The electrical box at the foot of our gas cabinet needs a front frame that two doors close on, 40 a year.

Datum: the left door's outer edge and the top of the floor rail. The frame's post ends at x = -2 and the rail above starts at 495. The box behind is 481 high, and its side walls stand at x = 47 and 1031.

The doors span 0 to 537 and 541 to 1078, at heights 3 to 488. Their gaskets are 10 wide. They run 44 in from the hinge edges and 4 in from the other edges. Each door weighs 5 kg and hangs on two hinge arms, tapped M5 at x = 35 or 1043, heights 62, 84, 407 and 429. Two latch cams on the right door reach left to x = 558 and pull from behind.

Two mounting plates with their devices, 450 × 430 overall, go in through the front. Two switch lugs, 56 wide, sit behind the lower rim at x = 483 and 645.

Everything here happens in one plane: gaskets press on it, hinges bolt to it and cams hook behind it. So it is a flat sheet of 2 mm DC01, 1078 × 491, laser-cut, welded to the box and coated with it.

Two windows of 458 × 441 let the 450 × 430 plates through with 8 and 11 mm to spare.

The rims follow from the gaskets. Top and bottom are 25 wide. The hinge sides are 56, so that the gasket, which ends at 54, still has a seat. The bar between the windows is 50 wide and takes both doors' gaskets. It ends at x = 564, so the cams lap it by 6.

The eight hinge holes, 5.5 in diameter, lie 12 outside the box's walls. The screws can be reached from behind, and none of these holes opens into the box. An open door pulls on its upper hinge with about 5 × 9.81 × 260 / 345 = 37 N, which is little for a 2 mm rim.

The part in CadQuery (millimetres):

```python
"""Power box front."""

import cadquery as cq


def grid(us, vs):
    return [(u, v) for u in us for v in vs]


def both(size):
    return (-size, size)


CLEAR = {3: 3.4, 4: 4.5, 5: 5.5, 6: 6.6, 8: 9, 10: 11, 16: 18}  # clearance holes, ISO 273 medium up to M10
BASE_Z = 100
TUBE = 35
FLOOR_Z = BASE_Z + TUBE
BOX_FRONT_T = 2
BOX_RIM = 25
BOX_HINGE_RIM = 56
INNER_HINGE_FROM_END = 70
INNER_HINGE_SCREWS = grid((35,), both(11))
POWER_XS = (37, 1115)
POWER_ZS = (FLOOR_Z, 626)
LOWER_DOOR_ZS = (138, 623)
POWER_W, POWER_H = (b - a for a, b in (POWER_XS, POWER_ZS))


def inner_hinge_screws(x, side, zs):
    """Places of the screws for a door's two inside hinges; side is 1 if the door lies to the right of x."""
    return [(x + side * u, z + v) for z in (zs[0] + INNER_HINGE_FROM_END, zs[1] - INNER_HINGE_FROM_END) for u, v in INNER_HINGE_SCREWS]


zs = [z - POWER_ZS[0] for z in LOWER_DOOR_ZS]
screws = inner_hinge_screws(0, 1, zs) + inner_hinge_screws(POWER_W, -1, zs)

window_w = POWER_W / 2 - BOX_RIM - BOX_HINGE_RIM
window_xs = (BOX_HINGE_RIM + window_w / 2, POWER_W - BOX_HINGE_RIM - window_w / 2)
windows = (
    cq.Workplane("XZ")
    .pushPoints([(x, POWER_H / 2) for x in window_xs])
    .rect(window_w, POWER_H - 2 * BOX_RIM)
    .extrude(-BOX_FRONT_T)
    .edges("|Y")
    .fillet(5)
)

result = (
    cq.Workplane("XZ")
    .rect(POWER_W, POWER_H, centered=False)
    .pushPoints(screws)
    .circle(CLEAR[5] / 2)
    .extrude(-BOX_FRONT_T)
    .cut(windows)
)
```
